Two of these push a rack to and fro and so turn a gripper frame that may carry a 250 kg sheet. Each must also brake the swing at its end.
- Cylinder bore: 79.38 mm, air at 1 MPa.
- The rack's end is 25.4 mm square with an M10 thread. An M10 cap screw, head 16 mm across and 10 mm high, holds the piston on it, over a 1.5 mm sealing washer.
- It lands flat on the end cap. In the cap's middle are a cushion seal for a 25 mm plunger and behind it a 27 mm bore, 24 mm deep in all from the landing face.
- The cushion must act over the last 20 mm or so.
- At most 50 mm long overall.
- 160 a year.

At 1 MPa the bore gives 4.95 kN, all of it pushing the rack, so the screw only has to keep the piston in place.

I turn piston and cushion plunger as one piece of 6061. The head is 78.88 mm across and 22 mm long, with one groove for a guide band and one for an O-ring. The band, not the aluminium, touches the bore.

The plunger is 25 mm across and stands 22.5 mm proud. It fits the cap's 24 mm depth with 1.5 mm to spare, so the head lands first. Its last 3 mm taper to 23 mm and open the seal without cutting it. That leaves 19.5 mm at full diameter for the cushion.

The screw head has to go somewhere, so it is sunk in a 17 mm bore inside the plunger and ends level with its tip. The plunger's wall there is still 4 mm, and 3 mm at the tapered tip.

The part in CadQuery (millimetres):

```python
"""Rotor piston. z = 0 on the rack's end; grooved for a guide band and an O-ring. The spear's tapered nose opens the cushion's seal."""

import cadquery as cq

T5 = 4.76
BRAKE_D = 88.9
BRAKE_BORE = BRAKE_D - 2 * T5
ROTOR_PISTON_L = 22
ROTOR_BORE = BRAKE_BORE
SPEAR_D, SPEAR_L, SPEAR_SEAT = 25, 22.5, 33  # the cushion's spear on each piston, and the seat of the screw that is sunk in it


def groove(d, root, z, width):
    """The corners of a groove in a turned profile that rises along z."""
    return [(d, z - width / 2), (root, z - width / 2), (root, z + width / 2), (d, z + width / 2)]


d, tip = ROTOR_BORE - 0.5, ROTOR_PISTON_L + SPEAR_L
spear = [(SPEAR_D, ROTOR_PISTON_L), (SPEAR_D, tip - 3), (SPEAR_D - 2, tip), (17, tip), (17, SPEAR_SEAT), (10.2, SPEAR_SEAT)]

# corners (diameter, z), with 0.5 chamfers at both ends of the piston
profile = [
    (10.2, 0),
    (d - 2 * 0.5, 0),
    (d, 0.5),
    *groove(d, ROTOR_BORE - 3.1, 7, 8),
    *groove(d, 74.4, 16, 4),
    (d, ROTOR_PISTON_L - 0.5),
    (d - 2 * 0.5, ROTOR_PISTON_L),
    *spear,
]

result = (
    cq.Workplane("XZ")
    .polyline([(diameter / 2, z) for diameter, z in profile])
    .close()
    .revolve(360, (0, 0, 0), (0, 1, 0))
)
```
